This is the body of a servo motor, 426 mm long between two end shields. Positions are from the motor axis and the front end face.
- Holds a 165.09 mm stator stack, 259 mm long, starting at 67 mm. It is shrunk in and bonded, for 230 N m at 100 C.
- Each end takes a 166.9 mm shield spigot, 8 mm long, with an O-ring, a 4 mm dowel at (63.6, 63.6) and four M8 screws at (±78, ±58.5) reaching 15.5 mm in.
- M12 cap screws at (±76, ±76), with their heads beside the first 12 mm of the body, must be reached from behind.
- On +y a connector box is centred at 354 mm: M5 screws at x = 23 and -19, ±17 mm along, an M5 earth screw at x = 23 in the middle, and leads rising between them.
- Flush 1 mm covers, 87.6 mm wide at edges lowered by 1.5 mm, slide into the other three sides; M3 screws hold them.
- Two M8 lifting eyes carry 58 kg.
- Stays within 192 mm square. 2,000 a year.

The section is the same from end to end, so I extrude it in 6063-T6. A casting with 1 degree of draft would lose 7.4 mm on the radius over this length.

The section brings most features with it. The corners are open from 65 mm outward, which leaves an 18 mm screw head 2 mm to the walls. The M8 screws go into slit channels extruded at the 6.8 mm core size, so they only need tapping. Ducts under the covers leave a 5 mm wall round the stator and save about 2.8 kg. Lips hold the covers' edges, and 7 mm ribs take their M3 screws. The connector side stays solid where its threads lie.

The bore is extruded at 161 mm. It is opened to 163 mm in front and 165 mm behind, which leaves a 1 mm shoulder at 67 mm for the stack. Both ends get a 167 mm register with a tapered lead-in, so that the O-ring isn't cut. Seat and registers are bored in one holding to keep the bearings in line with the stator.

The model, in CadQuery:

```python
"""Housing. z = 0 is the front end face, but HOUSING_END, STACK_Z, BOX_Z and the z in EYES count from the motor's flange face, FLANGE_T ahead of it.

In the section, u runs along a side from its middle and v outward.
"""

from math import cos, radians, sin, tan
import cadquery as cq


def polar(radius, angle):
    return radius * cos(radians(angle)), radius * sin(radians(angle))


def corners(x, y):
    return [(x, y), (-x, y), (-x, -y), (x, -y)]


PITCH = {2.5: 0.45, 3: 0.5, 4: 0.7, 5: 0.8, 6: 1, 8: 1.25, 12: 1.75}  # ISO 261 coarse threads
TAP_DRILL = {2.5: 2.05, 3: 2.5, 4: 3.3, 5: 4.2, 6: 5, 8: 6.8, 12: 10.2}
POINT = 140  # carbide drills
SIZE = 192
HALF = SIZE / 2
FLANGE_T = 18
HOUSING_END = 444
HOUSING_L = HOUSING_END - FLANGE_T
REGISTER_D, REGISTER_L = 167, 8
DOWEL_D = 4
DOWEL_AT = polar(90, 45)
DOWEL_DEPTH = 7
WALL_R, FRONT_BORE = 87.5, 163  # the front bore leaves a machined shoulder for the stator
BAND_U, STRIP_U, LIP_U = 36, 41.5, 47
FIN_U, OUTER_FIN_U = (53, 55.4), (62.6, 65)
GROOVE_V, CORNER_R = 83, 10.5
CHANNEL_U, CHANNEL_V, CHANNEL_SLIT = 58.5, 78, 4
SHIELD_SCREWS = corners(CHANNEL_V, CHANNEL_U)
SHIELD_THREAD = 19
COVER_T = 1
JOGGLE = 1.5
COVER_U = 43.8
TAB_SCREW_U = 26
TAB_SCREW_V = 88.5
TAB_THREAD = 8.5
COVER_SIDES = (0, 180, 270)
EYE_V = 85.5
EYE_THREAD = 15
EYES = [(EYE_V, 326), (-EYE_V, 150)]  # (x, z)
STATOR_D = 165
STACK_Z = 85
BOX_Z = 372
BOX_SCREWS, BOX_THREAD = [(x, y) for x in (23, -19) for y in (17, -17)], 11
EARTH_SCREW = (23, 0)
WINDOW_X = (-13, 15)
WINDOW_R = 5
HOUSING_WINDOW_Y = (-26, 6)
BOX_FACE = cq.Plane(origin=(0, HALF, BOX_Z - FLANGE_T), xDir=(1, 0, 0), normal=(0, 1, 0))  # on the housing


def turned(points):
    """A turned shape from its half section."""
    return cq.Workplane("XZ").polyline(points).close().revolve(360, (0, 0, 0), (0, 1, 0))


def prism(points):
    """The outline, extruded over the housing's length."""
    return cq.Workplane("XY").polyline(points).close().extrude(HOUSING_L)


def about_z(shape, angle):
    return shape.rotate((0, 0, 0), (0, 0, 1), angle)


def drill_depth(d, thread):
    """The full-diameter depth of the core hole under a blind thread."""
    return round(thread + 2.5 * PITCH[d], 1)


def blind(d, depth):
    return turned([(0, 0), (d / 2, 0), (d / 2, -depth), (0, -depth - d / 2 / tan(radians(POINT / 2)))])


def tapped(d, thread):
    """A blind tapped hole that runs down from z = 0."""
    return blind(TAP_DRILL[d], drill_depth(d, thread)).union(cq.Workplane("XY").circle(d / 2).extrude(-thread))


def housing_profile():
    """The extrusion, with its core still solid."""
    slot_v = HALF - JOGGLE - COVER_T

    # half of one side, seen with v along x
    grooves_u = (LIP_U + FIN_U[0]) / 2
    throat = CHANNEL_V + TAP_DRILL[8] / 2 + 0.6
    ribs = (
        prism([(CHANNEL_V, CHANNEL_U - CHANNEL_SLIT / 2), (throat, CHANNEL_U - CHANNEL_SLIT / 2),
               (HALF - 6, FIN_U[1]), (HALF + 1, FIN_U[1]), (HALF + 1, OUTER_FIN_U[0]), (HALF - 6, OUTER_FIN_U[0]),
               (throat, CHANNEL_U + CHANNEL_SLIT / 2), (CHANNEL_V, CHANNEL_U + CHANNEL_SLIT / 2)])
        .union(cq.Workplane("XY").moveTo(CHANNEL_V, CHANNEL_U).circle(TAP_DRILL[8] / 2).extrude(HOUSING_L))
        .union(cq.Workplane("XY").moveTo(HALF, grooves_u)
               .slot2D(2 * (HALF - GROOVE_V), FIN_U[0] - LIP_U).extrude(HOUSING_L))
        .mirror("XZ", union=True)
    )

    # cooling channels under a cover
    duct = (
        cq.Workplane("XY").moveTo(HALF - 10, 0).rect(22, 2 * STRIP_U).extrude(HOUSING_L)
        .cut(cq.Workplane("XY").circle(WALL_R).extrude(HOUSING_L))
    )
    for u, width in ((0, 2.6), (12, 2.6), (-12, 2.6), (TAB_SCREW_U, 7), (-TAB_SCREW_U, 7)):
        duct = duct.cut(cq.Workplane("XY").moveTo(HALF - 12, u).rect(20, width).extrude(HOUSING_L))
    duct = duct.union(
        cq.Workplane("XY").moveTo(slot_v + COVER_T / 2 - 0.2, 0)
        .rect(COVER_T + 0.6, 2 * COVER_U + 1).extrude(HOUSING_L)
    )

    # the connector side is solid but for two hollows, and has the covers' outline
    pad = (
        prism([(HALF, BAND_U), (HALF - JOGGLE, BAND_U + 2), (HALF - JOGGLE, STRIP_U), (HALF + 1, STRIP_U), (HALF + 1, BAND_U)])
        .union(prism([(83, 29), (91.5, 29), (91.5, 44), (76, 44)]).edges("|Z").fillet(1.5))
        .mirror("XZ", union=True)
    )

    profile = (
        cq.Workplane("XY").rect(SIZE, 2 * OUTER_FIN_U[1]).extrude(HOUSING_L)
        .union(cq.Workplane("XY").rect(2 * OUTER_FIN_U[1], SIZE).extrude(HOUSING_L))
        .edges("|Z").filter(lambda e: max(abs(e.Center().x), abs(e.Center().y)) < HALF - 1)
        .fillet(CORNER_R)
    )
    for side in (0, 90, 180, 270):
        profile = profile.cut(about_z(ribs, side))
    profile = (
        profile.edges("|Z")
        .filter(lambda e: abs(max(abs(e.Center().x), abs(e.Center().y)) - HALF) < 0.01)
        .fillet(1)
    )
    for side in COVER_SIDES:
        profile = profile.cut(about_z(duct, side))
    return profile.cut(about_z(pad, 90))


TAB_SCREWS = [(TAB_SCREW_V * cos(radians(side)) - u * sin(radians(side)), TAB_SCREW_V * sin(radians(side)) + u * cos(radians(side)))
              for side in COVER_SIDES for u in (-TAB_SCREW_U, TAB_SCREW_U)]
STATOR_SEAT = STACK_Z - FLANGE_T
REGISTER = [(REGISTER_D / 2 + 0.6, 0), (REGISTER_D / 2, 1.6), (REGISTER_D / 2, REGISTER_L + 1), (FRONT_BORE / 2, REGISTER_L + 4)]
FRONT_ROOM = [*REGISTER, (FRONT_BORE / 2, STATOR_SEAT + 2)]

housing = (
    housing_profile()
    .cut(turned([(0, 0), *FRONT_ROOM, (0, FRONT_ROOM[-1][1])]))
    .cut(cq.Workplane("XY", origin=(0, 0, STATOR_SEAT)).circle(STATOR_D / 2).extrude(HOUSING_L - STATOR_SEAT))
    .cut(turned([(r, HOUSING_L - z) for r, z in [(0, 0), *REGISTER, (0, REGISTER[-1][1])]]))
)

for z, depth in ((0, SHIELD_THREAD), (HOUSING_L, -SHIELD_THREAD)):
    housing = housing.cut(cq.Workplane("XY", origin=(0, 0, z)).pushPoints(SHIELD_SCREWS).circle(4).extrude(depth))

dowel_hole = blind(DOWEL_D, DOWEL_DEPTH)
housing = housing.cut(dowel_hole.rotate((0, 0, 0), (1, 0, 0), 180).translate((*DOWEL_AT, 0)))
housing = housing.cut(dowel_hole.translate((*DOWEL_AT, HOUSING_L)))

tab_hole = tapped(3, TAB_THREAD)
for x, y in TAB_SCREWS:
    housing = housing.cut(tab_hole.translate((x, y, HOUSING_L)))

housing = housing.cut(
    cq.Workplane(BOX_FACE)
    .moveTo(sum(WINDOW_X) / 2, sum(HOUSING_WINDOW_Y) / 2)
    .rect(WINDOW_X[1] - WINDOW_X[0], HOUSING_WINDOW_Y[1] - HOUSING_WINDOW_Y[0])
    .extrude(-20)
    .edges("|Y").fillet(WINDOW_R)
)

box_hole = tapped(5, BOX_THREAD).rotate((0, 0, 0), (1, 0, 0), -90)
for at in (*BOX_SCREWS, EARTH_SCREW):
    housing = housing.cut(box_hole.translate(BOX_FACE.toWorldCoords(at)))

eye_hole = tapped(8, EYE_THREAD).rotate((0, 0, 0), (1, 0, 0), -90)
for x, z in EYES:
    housing = housing.cut(eye_hole.translate((x, OUTER_FIN_U[1], z - FLANGE_T)))

result = housing
```
